Carries the antennas at a quadcopter's tail; 500 a year.
- Datum: on the deck, midway between two posts of 5 mm diameter at y = ±12.3. x points aft, z up. A roof plate, 2 mm thick, rests on the posts at z = 23. Deck and roof both end at x = 4. The roof has a notch on the centreline, 15 mm wide, running from x = -10.5 to its rear edge.
- Video antenna: SMA socket, 1/4-36 thread, 8 mm hexagon behind the panel, on the centreline, leaning 40° back. Its head is 64 mm out and takes 30 N downwards.
- Two receiver aerials in 3 mm tubes, at least 60° apart.
- The tubes must pass over the propellers: circles of 65 mm radius about (-6.7, ±84.6), blades up to z = 22.
- Optional satellite receiver, 25 x 25 x 8 mm, facing up and back.
- Optional 4 mm aerial lying across the tail.
- Held without screws of its own.

Sockets at compound angles, a sloping tray and clips in one piece suit printing in PA12 powder, which needs no supports. Two 23 mm sleeves with 5.3 mm bores slide over the posts, and the roof traps them.

The antenna decides the strength. 30 N x sin 40° x 64 mm puts 1.2 N m on its tab. The tab is 4 mm thick with two 3 mm gussets below. I estimate 30 MPa at most, to be tested. A hexagon pocket keeps the socket from turning and leaves 2.5 mm for it to clamp.

The tube sockets rise and splay so that the tubes stand 73° apart and cross the propeller circles more than 10 mm above the blades. They are drilled to 2.9 mm, 7 mm deep, so the tubes hold by a push fit.

The tray slopes 40° and is 27.3 x 28 x 8.5 mm inside. Two side webs, 4 mm thick, join it to the sleeves and end in clips with 3.4 mm mouths, through which the 4 mm aerial snaps.

The model, in build123d:

```python
"""Tail holder. Sleeves, antenna sockets, satellite tray and two aerial clips. Origin between the rear standoffs, on the deck."""

import math
from build123d import *

SHORT_POST = 23
TAIL_POST = (77, 12.3)
POST_D = 5
PRINT_PLAY = 0.3
SLEEVE_D = 7.4
TRAY_AT, TRAY_SLOPE, TRAY_L, TRAY_W, TRAY_H, TRAY_WALL = (13.5, 22), 40, 30.3, 31, 10, 1.5
WEB_T = 4
WEB_SIDE = [(1.5, 7, 0), (3.4, 7, 0), (3.6, 13.5, 3.5), (10, 12, 0), (12, 20, 0), (7, 16.5, 2), (1.5, 20, 0)]
CLIP_AT, CLIP_D, CLIP_BORE, CLIP_LEAN = (15, -1), 9, 4.6, 10
CLIP_MOUTH = [(0, 1.7, 0), (2.6, 1.7, 0), (CLIP_D / 2, 2.3, 0), (CLIP_D / 2 + 0.3, 2.3, 0)]
CLIP_WEB = [(17.5, -4, 0), (20, -3.3, 2), (25, -3.3, 3), (30, -4.6, 0), (19.5, 5, 0), (17.5, 1.5, 0)]
SMA_AT, SMA_HOLE, SMA_PLATE = -6, 6.7, 2.5  # SMA bulkhead, 1/4-36
SMA_AF = 8
SMA_TAB = [(-12.2, 0, 0), (-12.2, 6, 5.5), (-2.5, 7.5, 4), (0, TRAY_W / 2, 0), (1, TRAY_W / 2, 0), (1, 0, 0)]
TAB_T = 4
GUSSET, GUSSET_Y, GUSSET_T = [(0, -TAB_T, 0), (-13, -TAB_T, 0), (-8, -7.5, 2), (0, -TRAY_H, 0)], 4.4, 3  # under the tab, running out at its rim
TUBE_AT, TUBE_RISE, TUBE_SPLAY = (8.4, 12.4, 22.6), 52.5, 36.5  # mouth of a tube's socket
TUBE_D = 3
TUBE_SEAT = 7
SOCKET_D = 6.4
SOCKET_L = 8.5
AERIAL_HOLE = 1.8
TUBE_GRIP = 0.1  # the sockets are drilled this much under size, and the tubes are pushed in
UP = (Align.CENTER, Align.CENTER, Align.MIN)
DOWN = (Align.CENTER, Align.CENTER, Align.MAX)
TRAY = Plane((TRAY_AT[0], 0, TRAY_AT[1]), x_dir=(math.cos(math.radians(TRAY_SLOPE)), 0, -math.sin(math.radians(TRAY_SLOPE))), z_dir=(math.sin(math.radians(TRAY_SLOPE)), 0, math.cos(math.radians(TRAY_SLOPE))))


def pair(x, y):
    return [(x, -y), (x, y)]


def flipped(corners):
    return [(x, -y, r) for x, y, r in reversed(corners)]


def both_sides(half):
    """The whole outline from its +y half. Sharp points on the centre line only mark where the half ends."""
    return [c for c in half if c[1] or c[2]] + flipped([c for c in half if c[1]])


def outline(corners):
    """A face from corners (x, y, radius): straight lines and tangent arcs."""
    points, bends = [Vector(x, y) for x, y, _ in corners], []
    for k, (_, _, radius) in enumerate(corners):
        at = points[k]
        back, on = (points[k - 1] - at).normalized(), (points[(k + 1) % len(points)] - at).normalized()
        half = math.radians(back.get_angle(on)) / 2
        bends.append((at + back * (radius / math.tan(half)), at + (back + on).normalized() * (radius / math.sin(half) - radius), at + on * (radius / math.tan(half))) if radius else (at, at, at))
    with BuildSketch() as sketch:
        with BuildLine():
            for (start, middle, end), following in zip(bends, bends[1:] + bends[:1]):
                if start != end:
                    ThreePointArc(start, middle, end)
                if (following[0] - end).length > 1e-5:
                    Line(end, following[0])
        make_face()
    face = sketch.sketch.face()
    return face if face.normal_at().Z > 0 else -face


def tube_socket(side):
    """The mouth of an antenna tube's socket in the tail holder, z along the tube."""
    rise, splay = math.radians(TUBE_RISE), math.radians(TUBE_SPLAY)
    return Plane((TUBE_AT[0], side * TUBE_AT[1], TUBE_AT[2]), z_dir=(math.cos(splay) * math.cos(rise), side * math.sin(splay), math.cos(splay) * math.sin(rise)))


with BuildPart() as gussets:
    for y in (GUSSET_Y + GUSSET_T, -GUSSET_Y):
        with BuildSketch(Plane(TRAY.origin + (0, y, 0), x_dir=TRAY.x_dir, z_dir=-TRAY.y_dir)):
            add(outline(GUSSET))
        extrude(amount=GUSSET_T)
    with BuildSketch(TRAY):  # flush with the tab's rim
        add(outline(both_sides(SMA_TAB)))
    extrude(amount=-TRAY_H, mode=Mode.INTERSECT)
with BuildPart() as holder:
    with Locations(*pair(0, TAIL_POST[1])):
        Cylinder(SLEEVE_D / 2, SHORT_POST, align=UP)
    for y in (TRAY_W / 2, WEB_T - TRAY_W / 2):
        with BuildSketch(Plane.XZ.offset(-y)):
            add([outline(WEB_SIDE), outline(CLIP_WEB)])
            with Locations(CLIP_AT):
                Circle(CLIP_D / 2)
                Circle(CLIP_BORE / 2, mode=Mode.SUBTRACT)
                add(outline(both_sides(CLIP_MOUTH)), rotation=90 + CLIP_LEAN, mode=Mode.SUBTRACT)
        extrude(amount=WEB_T)
    with Locations(TRAY):
        Box(TRAY_L, TRAY_W, TRAY_H, align=(Align.MIN, Align.CENTER, Align.MAX))
    with BuildSketch(TRAY):
        add(outline(both_sides(SMA_TAB)))
        with Locations((SMA_AT, 0)):
            Circle(SMA_HOLE / 2, mode=Mode.SUBTRACT)
    extrude(amount=-TAB_T)
    add(gussets.part)
    with BuildSketch(TRAY.offset(-SMA_PLATE)):
        with Locations((SMA_AT, 0)):
            RegularPolygon((SMA_AF + PRINT_PLAY) / 2, 6, major_radius=False)
    extrude(amount=SMA_PLATE - TRAY_H, mode=Mode.SUBTRACT)
    with Locations(tube_socket(1), tube_socket(-1)):
        Cylinder(SOCKET_D / 2, SOCKET_L, align=DOWN)
        Cylinder(AERIAL_HOLE / 2, SOCKET_L + 2, align=DOWN, mode=Mode.SUBTRACT)
    for side in (1, -1):
        with Locations(tube_socket(side).offset(-TUBE_SEAT)):
            Cylinder((TUBE_D - TUBE_GRIP) / 2, TUBE_SEAT, align=UP, mode=Mode.SUBTRACT)
        with Locations(tube_socket(side)):  # the lead-in, and the tube's way out past the tray
            Cone((TUBE_D - TUBE_GRIP) / 2, TUBE_D / 2 + PRINT_PLAY, 2 * PRINT_PLAY, align=DOWN, mode=Mode.SUBTRACT)
            Cylinder(TUBE_D / 2 + PRINT_PLAY, 2 * TUBE_SEAT, align=UP, mode=Mode.SUBTRACT)
    with BuildSketch(TRAY):
        with Locations((TRAY_L / 2, 0)):
            Rectangle(TRAY_L - 2 * TRAY_WALL, TRAY_W - 2 * TRAY_WALL)
    extrude(amount=TRAY_WALL - TRAY_H, mode=Mode.SUBTRACT)
    with Locations(*pair(0, TAIL_POST[1])):
        Cylinder((POST_D + PRINT_PLAY) / 2, SHORT_POST, align=UP, mode=Mode.SUBTRACT)

result = holder.part
```
